- We need 3,000 a year of the horizontal arm that joins a breaker pole's upper terminal to the truck's plug-in contact, at 1250 A.
- Distances are from the pole's axis. The tip is at 308 mm, 35 mm in diameter, with an M8 end hole; the contact grips its outer 15 mm.
- The copper terminal's end face is at 96 mm, flat from 33 to 42 mm diameter. Behind it come an M33 × 1.5 thread, 20.5 mm deep, a 33.4 mm undercut from there to 23.5 mm deep, and a 30 mm bore from 25.5 to 39 mm deep, where a 24 × 3.5 O-ring must keep in SF6.
- In that bore an 18 mm screw head stands up to 24 mm below the face, on a 29 mm washer up to 36 mm below it.
- Tightening torque: 150 Nm.
- An insulating hood slides on afterwards; its bore is 51 mm at 118 mm and 40 mm at 292 mm.
- A 79 kA fault pushes the arm sideways with 4.5 kN per metre, perhaps unsupported at the tip.

The 35 mm tip sets the shank: 962 mm² of copper at 1.3 A/mm². It is turned from bar and silvered for its two contact faces.

The joint at the terminal needs more. A 35 mm shoulder round an M33 thread would touch on only 107 mm², or 12 A/mm². So the first 16 mm are 42 mm thick, which gives 491 mm² and 2.5 A/mm². Two flats, 36 mm apart, take the spanner for 150 Nm; they cut only this root and miss the shank.

Past the thread, a 29.9 mm nose carries the O-ring. Its groove leaves the 3.5 mm cord 2.7 mm of room, a squeeze of 23%. The nose is hollowed, 20 mm wide and 10 mm deep, to cover the screw head with 1 mm to spare.

Without support at the tip, the fault bends the root with 4,540 × 0.212² / 2 = 102 Nm. At the 30.8 mm thread relief that is about 36 MPa, which copper bar stands.

The model, in FreeCAD:

```python
"""Upper arm, along Z: z = 0 is its shoulder on the terminal's face, 96 mm from the pole's axis, and the tip is at z = 212."""

import math

import FreeCAD as App
import Part
from FreeCAD import Vector


def groove(d, floor, z, width):
    return [(d, z), (floor, z), (floor, z + width), (d, z + width)]


SEAT_X = (45.5, 43)
CORD_DEPTH = 2.7
CORD_WIDTH = 4.8
TIP_X, ARM_D = 308, 35  # fixed contact 35, for the truck's own 1250 A tulips
TERMINAL_L = 53
ARM_THREAD = 33
ARM_SPIGOT = 22
SPIGOT = 14
RELIEF = 3
BOLT_ROOM = 30
ARM_L = [TIP_X - x - TERMINAL_L for x in SEAT_X]
ROOT_D, ROOT_L, ROOT_AF, ROOT_FLATS = 42, 16, 36, (4, 20)  # tightened to 150 Nm by its flats
NOSE_D, NOSE_Z, HOLLOW_D, HOLLOW_DEPTH = BOLT_ROOM - 0.1, -33, 20, 10  # the nose covers the screw's head and seals the terminal
NOSE_CORD_Z = NOSE_Z + 1.5
TIP_THREAD, TIP_DEPTH = 8, 20
CORE = {3: 2.5, 6: 5, 8: 6.8, 12: 10.2}  # tap drills


def spigot(thread, length=SPIGOT):
    """Threaded end with lead-in and relief, under a shoulder at z = 0."""
    return [(thread - 2, -length), (thread, 1 - length), (thread, -RELIEF), (thread - 2.2, -RELIEF), (thread - 2.2, 0)]


ARM_ROOT = [(NOSE_D - 1, NOSE_Z), (NOSE_D, NOSE_Z + 0.5), *groove(NOSE_D, BOLT_ROOM - 2 * CORD_DEPTH, NOSE_CORD_Z, CORD_WIDTH), (NOSE_D, -ARM_SPIGOT),
            *spigot(ARM_THREAD, ARM_SPIGOT), (ROOT_D - 0.6, 0), (ROOT_D, 0.3)]
ARM_SHANKS = [[(ROOT_D, ROOT_L), (ARM_D, ROOT_FLATS[1], 4), (ARM_D, length, 2)] for length in ARM_L]


def outline(rows):
    """A face through the rows' corners, rounded where a row gives a radius."""
    points = [Vector(row[0], 0, row[1]) for row in rows]
    corners = []  # start, middle and end of each corner's arc, or its sharp point
    for i, row in enumerate(rows):
        point = points[i]
        if len(row) == 3:
            radius = row[2]
            back = (points[i - 1] - point).normalize()
            ahead = (points[(i + 1) % len(points)] - point).normalize()
            half = back.getAngle(ahead) / 2
            inward = (back + ahead).normalize()
            setback = radius / math.tan(half)
            middle = point + inward * (radius / math.sin(half) - radius)
            corners.append((point + back * setback, middle, point + ahead * setback))
        else:
            corners.append((point,))

    edges = []
    for i, corner in enumerate(corners):
        edges.append(Part.LineSegment(corners[i - 1][-1], corner[0]).toShape())
        if len(corner) == 3:
            edges.append(Part.Arc(*corner).toShape())
    return Part.Face(Part.Wire(edges))


def section(outside):
    """Half section of a solid turned piece."""
    axis = [(0, outside[-1][1]), (0, outside[0][1])]
    return outline([(d / 2, *rest) for d, *rest in [*outside, *axis]])


def drilled(d, depth):
    """The room of a blind hole under z = 0, with the drill's point."""
    point = 0.3 * d
    hole = Part.makeCylinder(d / 2, depth, Vector(0, 0, -depth))
    return hole.fuse(Part.makeCone(0, d / 2, point, Vector(0, 0, -depth - point)))


def core_depth(thread, depth):
    return depth + thread / 4 + 0.2


def tapped(thread, depth):
    core = drilled(CORE[thread], core_depth(thread, depth))
    return core.fuse(Part.makeCylinder(thread / 2, depth, Vector(0, 0, -depth))).removeSplitter()


n = 1

bar = section(ARM_ROOT + ARM_SHANKS[n]).revolve(Vector(0, 0, 0), Vector(0, 0, 1), 360)
bar = bar.cut(Part.makeCylinder(HOLLOW_D / 2, HOLLOW_DEPTH, Vector(0, 0, NOSE_Z)))
for x in (ROOT_AF / 2, -ROOT_AF / 2 - ROOT_D):
    bar = bar.cut(Part.makeBox(ROOT_D, ROOT_D, ROOT_D, Vector(x, -ROOT_D / 2, ROOT_FLATS[0])))
bar = bar.cut(tapped(TIP_THREAD, TIP_DEPTH).translated(Vector(0, 0, ARM_L[n])))

result = bar.removeSplitter()
Part.show(result)
```
